In a robot's wrist, a bevel wheel must stand at exactly the distance at which it was lapped with its pinion. A spacer between wheel and bearing sets that distance during assembly.

- The wheel has a spigot of 80 mm and a flat shoulder behind it, 88 mm across.
- The bearing's inner ring, of 80 mm bore, sits on the same spigot and is clamped against the spacer.
- The bearing's outer ring stands still. It begins at 89.6 mm diameter and must not be touched.
- The gap is 1 mm nominal, and anything from 0.6 to 1.4 may be needed.
- Clamping force: about 90 kN.
- Grease all round.
- 200 a year, each fitted to its own wrist.

Every wrist needs its own thickness, so the part must be easy to adjust rather than exact as delivered. It is a plain ring, laser cut from C45 sheet of 1.5 mm and ground on the faces to the measured size. That stock covers the thickest case, 1.4. It is drawn at the nominal 1 mm.

The bore is 80.3 mm: it slips over the spigot with 0.15 mm all round, as the ring has nothing to centre. The outside is 88 mm, the full width of the shoulder, which keeps it 0.8 mm inside the still outer ring when it lies central, and 0.65 mm when it has slipped to one side.

That leaves an area of about 1,020 mm². The clamping force presses on it with 90,000 / 1,020 = 88 MPa, which C45 bears without setting, so the distance stays as ground. Holes or tabs would only make grinding harder, and it has none.

CAD program (CadQuery, mm):

```python
"""Bevel wheel shim."""

import cadquery as cq

GEAR_SHIM = 1
BEVEL_SHIM = (80.3, 88)

bore, d = BEVEL_SHIM

result = cq.Workplane("XY").circle(d / 2).circle(bore / 2).extrude(GEAR_SHIM)
```
